Inside an oil-filled capacitor, this part carries 3.3 A from the zinc-sprayed top of the film roll to the tip of a steel rivet, and its weld there is the safety link that must tear at about 210 N. The rivet's flat tip, 1.8 mm across, is 6.1 mm above the zinc and 10.31 mm from the roll's axis; a core 9 mm across stands up 4 mm in the middle, a ring of 33 mm bore surrounds the space, and a plate lies 0.2 mm above the tip, with a 3.4 mm hole through which the rivet comes down. When pressure lifts the lid and the rivet, this plate holds the strip back, so that the weld tears. The weld is made first, and then the lower end is soldered to the zinc while the rivet, with the lid it hangs from, is held well above its final height. The yearly number is 40,000.

The soldering decides the shape: the part must stretch while the lid is held off and fold flat when it comes down. Soft copper strip does that, stamped, folded and tinned.

I take 4 x 0.25 mm. The section is 1 mm², so it carries 3.3 A/mm². The thickness also sets the safety link, as the weld button tears out at about π x 1.8 x 0.25 mm² x 150 MPa = 210 N.

The strip has a 6.5 mm foot on the zinc, turns back over it in a flat S, and ends 3.5 mm beyond the rivet's axis. Drawn out, this leaves about 20 mm of free strip for the iron. Folded, it fits the 6.1 mm of height.

The folds lie beside the rivet, between core and ring, and clear the ring by about 0.5 mm. The inside bends are 0.5 mm, twice the thickness, which soft copper takes easily.

The model, in build123d:

```python
"""Short tab. The origin is on the rivet's axis, at the can's bottom, 78.7 mm below the top of the zinc."""

from build123d import *

PANEL_Z = 85
TIP_PROUD = 0.2
TIP_Z = PANEL_Z - TIP_PROUD
ROLL_H = 76
ROLL_Z = 2.7
TAB_W = 4
TAB_T = 0.25
TAB_BEND = 0.5
TAB_FOOT = 6.5
TAB_PAST = 3.5
TAB_FOLD = 10


def bent_line(points, radius):
    with BuildLine() as line:
        FilletPolyline(*points, radius=radius)
    return line.wire()


def short_tab_line():
    """Folded beside the rivet, clear of the welding electrode. Drawn out, it lets the lid stand off while its foot is soldered."""
    low, high = ROLL_Z + ROLL_H + TAB_T / 2, TIP_Z - TAB_T / 2
    heel, middle = TAB_FOLD - TAB_FOOT, (low + high) / 2
    return bent_line([(TAB_FOLD, low), (heel, low), (heel, middle), (TAB_FOLD, middle), (TAB_FOLD, high), (-TAB_PAST, high)],
                     TAB_BEND + TAB_T / 2)


line = short_tab_line()
thickness = TAB_T
width = TAB_W
plane = Plane.XZ

with BuildPart() as strip:
    with BuildSketch(plane):
        trace(line, thickness)
    extrude(amount=width / 2, both=True)

result = strip.part
```
